Each end of a glass vacuum chamber has to seal against a flat, fine-turned metal plate, 138 mm in diameter, and the seal must stay on the glass when the user lifts it out for wiping. The tube is 128 mm outside and 120 mm inside, with 0.4 mm bevels on its ends; one plate has a locating spigot 118 mm across and 1.5 mm high, which must enter the seal without reaching the glass. Inside is air at about 7 Pa and room temperature, which becomes a plasma during each coating run, the atmosphere presses the joint together with 1.15 kN, much of the 65 mm glass height must stay clear for viewing, and 400 seals are needed a year.

A flat ring would seal but fall off with every cleaning, so the section is an L: a lip under the glass and a skirt round it. I mould it in nitrile rubber, which suits medium vacuum at room temperature. The plasma slowly hardens and cracks nitrile, but it reaches only the lip's inner edge; a seal that shows this must be replaced. Compression moulding gives the stepped ring in one piece without a joint.

The skirt's free bore is 125.4 mm. Over 128 mm glass it stretches by 2%, enough to hold on and still go on by hand. It covers 12 mm of the glass, so two seals leave 41 mm clear.

The lip is 3 mm thick and moulded to the glass's own 120 mm bore. On the glass it stretches with the skirt, to a bore of about 122.6 mm, 2.3 mm a side clear of the spigot. From there to the outer bevel the glass presses on about 900 mm², so the vacuum loads the lip with 1.3 MPa. I expect it to settle to about 2.5 mm, still 1 mm more than the spigot's height. The outer edges are rounded by 0.5 mm.

The model, in build123d:

```python
"""Gasket. L section, stretched over the end of the glass; the sealing face is z = 0."""

from build123d import *

BORE = 120
GASKET_D = 133
GASKET_H = 15
GASKET_R = 0.5
GASKET_FREE_LIP, GASKET_FREE_BORE = 3, 125.4  # before the atmosphere squeezes it and the glass stretches it


def half_section(*points):
    """The outline of a turned piece, as (radius, z) corners."""
    with BuildSketch(Plane.XZ) as section:
        Polygon(*points, align=None)
    return section.sketch


rim, grip = GASKET_D / 2, GASKET_FREE_BORE / 2
with BuildPart() as gasket:
    revolve(half_section((BORE / 2, 0), (rim, 0), (rim, GASKET_H), (grip, GASKET_H), (grip, GASKET_FREE_LIP), (BORE / 2, GASKET_FREE_LIP)))
    fillet(gasket.edges().filter_by(GeomType.CIRCLE).group_by(SortBy.RADIUS)[-1], GASKET_R)

result = gasket.part
```
